A drone's cargo box, 316 x 400 mm outside, has thin flat walls and a lid. It needs an upright for its corners, the same for all four: 600 a year.

Datum: the box's outer corner, at the floor's upper face.
- The floor swings open below, so nothing may touch it. The lid's underside is 334 mm up.
- Wall sheets are 1.5 mm thick, begin 10.2 mm from the corner and must lie flush with it.
- M3 wall screws: 16 mm from the corner on both faces, at 20, 166 and 313 mm.
- M4 lid screw: 6.5 mm in from both faces.
- A 2.2 mm lead runs from lid to floor inside the corner, safe from parcels.
- To keep the loading door's opening, stay within 24 mm of the corner along each wall.
- The posts hang a 10 kg load from the lid.

The section is the same from top to bottom, and a year's posts come to about 200 m. That suits an extrusion in 6061, sawn to length and drilled in a jig. Strength is no issue, with some 25 N on each post.

The section does the fitting work. Its rounded nose forms the box's corner. Beside it the faces step back by 1.5 mm, so the wall sheets lie flush. Two legs, 3.5 mm thick, reach 21 mm from the corner and take the wall screws. The solid corner between them holds the M4 thread for the lid, 11 mm deep.

On the inner side a 3.4 mm channel opens through a 1.8 mm mouth. The lead is to be pressed in from inside the box and held without clips. It is 2.2 mm thick, and through a mouth of that width it could slip out among the parcels. The narrower mouth squeezes the lead's soft sheath by 0.4 mm on its way in, and so keeps it there.

The post is 333.7 mm long, which leaves 0.3 mm above the moving floor.

The part in CadQuery (millimetres):

```python
"""Corner post. Heights count from the floor's underside, 3 mm below the brief's datum."""

import cadquery as cq


def corners(x, y):
    return [(x, y), (-x, y), (-x, -y), (x, -y)]


PITCH = {3: 0.5, 4: 0.7, 5: 0.8, 6: 1.0, 7: 0.75, 8: 1.25, 16: 1.0}
PLATE = 3
PANEL = 1.5
BOX_W = 316
BOX_H = 340
BOX_CORNER = 10
BOX_L = 400
LID_Z, WALL_Z = BOX_H - PLATE, PLATE + 0.3
PANEL_INSET, PANEL_SCREW_ZS, POST_LEG, POST_WALL = 16, (23, 169, 316), 21, 3.5
LID_SCREWS = corners(BOX_W / 2 - 6.5, BOX_L / 2 - 6.5)
LEAD_WAY = 10.6
LEAD_WAY_D = 3.4


def tapped(point, d, depth):
    """Blind thread going down from a point, with the tap drill 2.5 pitches deeper."""
    core, deep = (d - PITCH[d]) / 2, depth + 2.5 * PITCH[d]
    section = [(0, 0), (d / 2, 0), (d / 2, -depth), (core, -depth), (core, -deep), (0, -deep - 0.6 * core)]
    return cq.Workplane("XZ", origin=point).polyline(section).close().revolve(360, (0, 0), (0, 1))


def post_body():
    """The corner post's extrusion, measured from the box's corner."""
    back = PANEL + POST_WALL
    height, middle = LID_Z - WALL_Z, (LID_Z + WALL_Z) / 2
    leg = [(-BOX_CORNER, 0), (-BOX_CORNER, -PANEL), (-POST_LEG, -PANEL), (-POST_LEG, -back), (-13, -back)]
    body = (
        cq.Workplane("XY", origin=(0, 0, WALL_Z))
        .polyline([(0, 0), *leg, *[(y, x) for x, y in leg[::-1]]])
        .close()
        .extrude(height)
    )
    body = body.edges("|Z and >X and >Y").fillet(BOX_CORNER - 1)
    body = body.edges("|Z and (<X or <Y)").fillet(0.5)
    inner_corners = cq.selectors.NearestToPointSelector((-13, -back, middle)) + cq.selectors.NearestToPointSelector(
        (-back, -13, middle)
    )
    body = body.edges("|Z").edges(inner_corners).fillet(1)

    # a channel into which a lead is pressed
    plane = cq.Plane(origin=(-LEAD_WAY, -LEAD_WAY, WALL_Z), xDir=(-1, -1, 0), normal=(0, 0, 1))
    channel = cq.Workplane(plane).circle(LEAD_WAY_D / 2 + 1.2).circle(LEAD_WAY_D / 2).extrude(height)
    # the mouth, 0.4 mm narrower than the lead
    mouth = cq.Workplane(plane).center(LEAD_WAY_D / 2, 0).rect(LEAD_WAY_D, 1.8).extrude(height)
    return body.union(channel.cut(mouth))


panel_screws = [(-PANEL_INSET, z) for z in PANEL_SCREW_ZS]

post = (
    post_body()
    .cut(cq.Workplane("XZ").pushPoints(panel_screws).circle(3 / 2).extrude(PANEL + POST_WALL))
    .cut(cq.Workplane("YZ").pushPoints(panel_screws).circle(3 / 2).extrude(-(PANEL + POST_WALL)))
    .cut(tapped((LID_SCREWS[0][0] - BOX_W / 2, LID_SCREWS[0][1] - BOX_L / 2, LID_Z), 4, 11))
)

result = post
```
